At the front end of a robot's forearm, a 12 mm shaft has to pass its turn to a parallel pinion shaft 42 mm away, at 1:1. Please design the gear on the 12 mm shaft.

The mating gear has module 1.5, 28 teeth, no profile shift and a face 10 mm wide. Take the rear edge of that face as zero. The 12 mm shaft has circlips bearing at 0 and at 12 mm, and a keyseat 2.5 mm deep for a 4 x 4 x 10 key, centred at 6 mm. A fixed plate starts at 11 mm; it has a hole of 22 mm in line with the shaft.

Peak torque is 6.2 N m in both directions, at up to 1,500 rpm, in oil. Play here reaches the tool. 1,500 a year.

The 1:1 ratio and the 42 mm centres fix 28 teeth of module 1.5, 45 mm over the tips. I use the full 10 mm of face. The tooth force is 6.2 / 0.021 = 295 N at peak.

The circlips are 12 mm apart but the plate starts at 11 mm, so the toothed part can't fill the space. I stop it at 10 mm and add a collar 18 mm across and 2 mm long. The collar enters the plate's hole with 2 mm to spare all round and meets the second circlip.

The key pushes with 6.2 / 0.006 = 1,030 N. On its 6 mm straight length, 1.5 mm high, that is 115 MPa at peak, which a C45 key stands.

The gear is turned, broached for the key, hobbed and carburised in 16MnCr5, then ground in the bore so that it runs true. Its teeth are thinned by only 0.03 mm to keep the play small.

The model, in FreeCAD:

```python
"""Wrist gear."""

import math
import FreeCAD as App
import Part
from FreeCAD import Vector

LEAD_IN = 0.5
MESH_WIDTH = 10
STAGE_WRIST = (1.5, 28, 0.03)  # module, count, backlash
KEY_WIDTH, KEY_HUB = 4, 1.8  # DIN 6885 A, with the depth in the hub
HUB_DIAMETER = 18
BORE_DIAMETER = 12


def polar(r, angle):
    return Vector(r * math.cos(math.radians(angle)), r * math.sin(math.radians(angle)), 0)


def involute(module, count, backlash):
    """Radius and half the tooth's angle, at six places from the root to the tip."""
    pressure, pitch = math.radians(20), module * count / 2
    base, root, top = pitch * math.cos(pressure), pitch - module * 1.25, pitch + module
    roll = lambda r: math.sqrt(max((r / base) ** 2 - 1, 0))
    half = (module * math.pi / 2 - backlash) / (2 * pitch) + math.tan(pressure) - pressure
    radii = [base * math.hypot(1, roll(root) + (roll(top) - roll(root)) * k / 4) for k in range(5)]
    return [(r, math.degrees(half - roll(r) + math.atan(roll(r)))) for r in [root] + radii]


def toothed(flank_points, count):
    """The outline of a gear, with a tooth on +x; each flank is a short radial line and two arcs."""
    edges, (root, root_half) = [], flank_points[0]
    top = flank_points[-1][0]
    for k in range(count):
        angle = 360 * k / count
        rising, falling = ([polar(r, angle + side * half) for r, half in flank_points] for side in (-1, 1))
        edges += [
            Part.LineSegment(rising[0], rising[1]).toShape(),
            Part.Arc(*rising[1:4]).toShape(),
            Part.Arc(*rising[3:]).toShape(),
            Part.Arc(rising[5], polar(top, angle), falling[5]).toShape(),
            Part.Arc(falling[5], falling[4], falling[3]).toShape(),
            Part.Arc(falling[3], falling[2], falling[1]).toShape(),
            Part.LineSegment(falling[1], falling[0]).toShape(),
            Part.Arc(falling[0], polar(root, angle + 180 / count), polar(root, angle + 360 / count - root_half)).toShape(),
        ]
    return Part.Face(Part.Wire(edges))


module, count, backlash = STAGE_WRIST
end = MESH_WIDTH + 2

part = toothed(involute(module, count, backlash), count).extrude(Vector(0, 0, MESH_WIDTH))
part = part.fuse(Part.makeCylinder(HUB_DIAMETER / 2, end - MESH_WIDTH, Vector(0, 0, MESH_WIDTH)))
part = part.cut(Part.makeCylinder(BORE_DIAMETER / 2, end + 2, Vector(0, 0, -1)))

# a lead-in on the hub and both ends of the bore; the ends of teeth stay square
rims = [
    e for e in part.Edges
    if len(e.Vertexes) == 1 and min(abs(e.CenterOfMass.z), abs(e.CenterOfMass.z - end)) < 1e-6
]
part = part.makeChamfer(LEAD_IN, rims)

keyway = Part.makeBox(BORE_DIAMETER / 2 + KEY_HUB, KEY_WIDTH, end + 2, Vector(0, -KEY_WIDTH / 2, -1))
result = part.cut(keyway)
Part.show(result)
```
